- Blocks the handle of a street cabinet's door until a utility crew unscrews it. It must stay in the door when undone.
- Datum: the door's outer face.
- Cup on the door: bore 32 mm, floor 4 mm in front, tapped M12 from the floor to 7.5 mm behind. A snap ring, 29.5 mm inside, has its lower edge 13 mm in front. A padlock's 8 mm shackle crosses the cup, its axis 20 mm in front.
- Handle's cam: face 8.2 mm behind, 8 mm thick, with a 9 mm hole in line with the bolt and 39.8 mm from the handle's axis.
- Key: pentahead socket to IEEE C57.12.28, for 20.6 mm from point to flat, 28.6 mm outside.
- Load: 500 N sideways on the handle, 140 mm from its axis.
- Rain and frost, -45 to +40 °C; 300 a year.

One piece must lock the cam, refuse ordinary tools and stay captive. I turn it from 304 bar, whose thread resists rust, mill the pentagon and passivate it.

The tip is a plain 8 mm dog that reaches 5.8 mm into the cam's hole. A forced handle loads it with 500 × 140/39.8 = 1.76 kN, about 3.6 mm from its root: 6330/50.3 = 126 MPa in bending.

A flange, 31.6 mm across and 2 mm thick, rests on the cup's floor. Unscrewed by 7 mm, four turns, it meets the snap ring, which it cannot pass. The dog is then 1.2 mm clear of the cam, and 4.5 mm of thread still holds.

The five-sided head is 8 mm high and ends 14 mm in front of the door, 2 mm under the shackle. With the padlock on, no socket reaches it and the bolt cannot back out far enough to free the cam.

A 9.4 mm relief under the flange lets it seat.

The part in build123d (millimetres):

```python
"""Security bolt."""

from math import acos, cos, pi, sin, tan
from build123d import *

BUSH_IN = 7.5
DOG_D = 8
DOG_L = 6.5
PENTAHEAD = 20.6  # from point to flat, for the 13/16 socket of IEEE C57.12.28
CUP_BORE = 32
CUP_FLOOR = 4
BOLT_FLANGE = 2
BOLT_HEAD = 8
BOLT_RELIEF = (9.4, 3)


def outline(points):
    """A face through (x, y) or (x, y, corner radius)."""
    if sum(a[0] * b[1] - a[1] * b[0] for a, b in zip(points, [*points[1:], points[0]])) < 0:
        points = points[::-1]
    corners = []
    for k, point in enumerate(points):
        here = Vector(*point[:2])
        if len(point) < 3 or not point[2]:
            corners.append([here])
            continue
        a, b = ((Vector(*points[n % len(points)][:2]) - here).normalized() for n in (k - 1, k + 1))
        half, r = acos(a.dot(b)) / 2, point[2]
        corners.append([here + a * (r / tan(half)), here + (a + b).normalized() * (r / sin(half) - r), here + b * (r / tan(half))])
    edges = []
    for corner, following in zip(corners, [*corners[1:], corners[0]]):
        if len(corner) == 3:
            edges.append(Edge.make_three_point_arc(*corner))
        if (following[0] - corner[-1]).length > 1e-6:
            edges.append(Edge.make_line(corner[-1], following[0]))
    return Face(Wire(edges))


def turned(profile):
    """A round piece about z from its half section (r, z)."""
    with BuildPart() as piece:
        with BuildSketch(Plane.XZ):
            add(outline(profile))
        revolve(axis=Axis.Z)
    return piece.part


def stepped(z, *steps, bore=0, edge=0.5):
    """A round piece that rises from z by steps of (diameter, length), chamfered at both ends."""
    skin = []
    for d, length in steps:
        skin += [(d / 2, z), (d / 2, z + length)]
        z += length
    (r0, z0), (r1, z1) = skin[0], skin[-1]
    return turned([(bore / 2, z0), (r0 - edge, z0), (r0, z0 + edge), *skin[1:-1], (r1, z1 - edge), (r1 - edge, z1), (bore / 2, z1)])


with BuildPart() as bolt:
    add(stepped(-BUSH_IN - DOG_L, (DOG_D, DOG_L), (12, BUSH_IN + CUP_FLOOR - BOLT_RELIEF[1]), BOLT_RELIEF, (CUP_BORE - 0.4, BOLT_FLANGE), edge=0.3))
    with BuildSketch(Plane.XY.offset(CUP_FLOOR + BOLT_FLANGE)):
        RegularPolygon(PENTAHEAD / (1 + cos(pi / 5)), 5)
    extrude(amount=BOLT_HEAD)

result = bolt.part
```
